A goggle-shaped surround is needed for the eyes of a toy robot, to trim the face and keep the lens in place. Its neighbour is a rounded helmet of about 24 mm radius with a recess 37.5 × 21.8 mm and 1.9 mm deep, on whose floor lies a lens with a rim 1 mm thick, notched 1.4 mm wide at the four holes below, and a middle 33 mm wide that stands 0.7 mm above the rim; the eyes need a clear view at least 30 mm wide. Taken from the ear axis, 1.4 mm holes run straight back through the helmet at (±9, 11), ending 14.8 mm in front of the parting plane, and at (±9.5, −5.9), ending at 16.8 mm; children pick at it, and 100,000 a year are made.

The lens leaves 0.9 mm of the recess free. The frame fills that and stands 0.25 mm above the helmet, which makes it 1.15 mm thick, enough for a moulded ABS ring. Its opening is 33.2 mm wide and clears the middle of the lens by 0.1 mm, so the ring overlaps the rim all round and no glue is needed near the clear surface.

The ring is only about 1.7 to 2 mm wide at the holes, too narrow for screws. Four 1.2 mm pegs, moulded with the frame, pass the lens and the helmet wall instead, and are heat-staked behind to heads 2.2 mm across and 0.5 mm high. All four point straight back although the face is curved, so the frame leaves a two-part mould and goes in with one push. The ring is painted silver before staking, with its pegs masked.

CAD program (build123d, mm):

```python
"""Visor frame."""

import math
from functools import cache
from build123d import *

DRAFT = 1.5
SLIGHT = 0.7
FAR = 30  # past the outside of the helmet
HELMET = ((4, -22.8), (10.8, -22), (16.3, -19.8), (20.1, -16.4), (22.2, -11.6), (23.7, -5), (24.1, 1), (23.3, 7), (21.4, 12.6), (16.9, 18.9), (11.1, 22.4), (2, 24.3))  # radius, height
HELMET_FLAT = 21.7
VISOR = ((0, 13.7, 75), (15.3, 11.1, 1.2), (18.7, 6.5, 0.8), (14.9, -4.7, 1.2), (4.3, -8.8, 0.8), (0, -6.4, 0.5))
VISOR_OPENING = ((0, 12.4, 62), (14.2, 9.3, 0.6), (16.7, 6, 0.6), (13.4, -3.3, 0.6), (4.8, -6.8, 0.4), (0, -1.4, 2.4))
FRAME_FACE = 0.25
LENS_FACE = -0.2
FRAME_BACK = -0.9
FRAME_PEGS = ((9, 11, 14.8), (-9, 11, 14.8), (9.5, -5.9, 16.8), (-9.5, -5.9, 16.8))  # x, y, height of the staking pad
PEG_D = 1.2
PEG_HEAD = 2.2
PEG_HEAD_H = 0.5


def tan(degrees):
    return math.tan(math.radians(degrees))


def flipped(points):
    return tuple((-p[0], *p[1:]) for p in points)


def whole(half):
    """A symmetric outline from its right half."""
    return [p for p in (*half, *flipped([p for p in half[::-1] if p[0]])) if p[0] or len(p) > 2 or p[1] not in (half[1][1], half[-2][1])]


def outline(points, grow=0.0):
    """A face through points (x, y) or (x, y, corner radius), grown all round."""
    corners = [Vector(p[:2]) for p in points]
    runs = list(zip(corners[-1:] + corners, corners, corners[1:] + corners[:1]))
    sense = math.copysign(1, sum(a.cross(b).Z for a, b, _ in runs))
    moved, radii = [], []
    for (a, b, c), p in zip(runs, points):
        n, m = (way.normalized().rotate(Axis.Z, -90 * sense) for way in (b - a, c - b))
        moved.append(b + (n + m) * (grow / (1 + n.dot(m))))
        radii.append(p[2] + grow * math.copysign(1, n.cross(m).Z * sense) if len(p) > 2 else 0)
    face = Face(Wire.make_polygon(moved if sense > 0 else moved[::-1]))
    for corner, radius in zip(moved, radii):
        if radius > 0.05:
            face = face.fillet_2d(radius, [face.vertices().sort_by_distance(corner)[0]])
    return face


def prism(face, z0=0.0, z1=FAR):
    return Solid.extrude(Pos(Z=z0) * face, (0, 0, z1 - z0))


def turned(profile, at=Plane.XY):
    """A round solid about the z of a plane, from its profile (radius, height)."""
    ends = [(0, p[1]) for p in (profile[-1], profile[0]) if p[0]]
    return at.location * Solid.revolve(Face(Wire.make_polygon([(r, 0, h) for r, h in (*profile, *ends)])), 360, Axis.Z)


def plates(level, *faces):
    """Square-edged plates: the outlines, up to the surface of a body."""
    return [s for face in faces for s in (level & prism(face)).solids()]


class Rib(BasePartObject):
    """A rib or block from a to b, with its tip at z0 and draft on all four sides."""

    def __init__(self, a, b, width, z0=0.0, z1=FAR, draft=DRAFT, mode=Mode.ADD):
        way, high = Vector(b) - Vector(a), z1 - z0
        more = high * tan(draft)
        frame = Plane(Vector(*a, z0), x_dir=way, z_dir=(0, 0, 1))
        rings = [Wire.make_polygon([(-g, -width / 2 - g, h), (way.length + g, -width / 2 - g, h), (way.length + g, width / 2 + g, h), (-g, width / 2 + g, h)]) for g, h in ((0, 0), (more, high))]
        faces = [Face(w) for w in rings] + [Face(Wire.make_polygon([p @ 0, p @ 1, q @ 1, q @ 0])) for p, q in zip(rings[0].edges(), rings[1].edges())]
        super().__init__(frame.location * Solid(Shell(faces)).fix(), mode=mode)


def pegs(places, top, staked):
    """Pegs from inside a plate down through their pads: staked to a head, or as moulded with the same volume."""
    r, head = PEG_D / 2, PEG_HEAD / 2
    end = ((r, 0), (head, 0), (head, -PEG_HEAD_H)) if staked else ((r, -PEG_HEAD_H * (head / r) ** 2),)
    return [s for x, y, z in places for s in (top & Pos(x, y, z) * turned(((r, FAR), *end))).solids()]


@cache
def helmet(grow=0.0, flats=True):
    """Half of the helmet's plain body, with a flat for each ear."""
    curve = Edge.make_spline(list(map(Vector, HELMET)))
    points = [Vector(p) + curve.tangent_at(Vector(p)).rotate(Axis.Z, -90) * grow for p in HELMET]
    ends = [points[-1], Vector(0, points[-1].Y), Vector(0, points[0].Y), points[0]]
    flat = HELMET_FLAT + min(grow, 0)
    with BuildPart() as body:
        revolve(Face(Wire([Edge.make_spline(points), *Wire.make_polygon(ends, close=False).edges()])), Axis((0, 0, 0), (0, -1, 0)), 180)
        if flats:
            Rib((-flat, 0), (flat, 0), 2 * FAR, draft=-SLIGHT, mode=Mode.INTERSECT)
    return body.part


staked = True

with BuildPart() as frame:
    add(plates(helmet(FRAME_FACE), outline(whole(VISOR)) - outline(whole(VISOR_OPENING))))
    add(helmet(FRAME_BACK), mode=Mode.SUBTRACT)
    add(pegs(FRAME_PEGS, helmet(LENS_FACE), staked))

result = frame.part
```
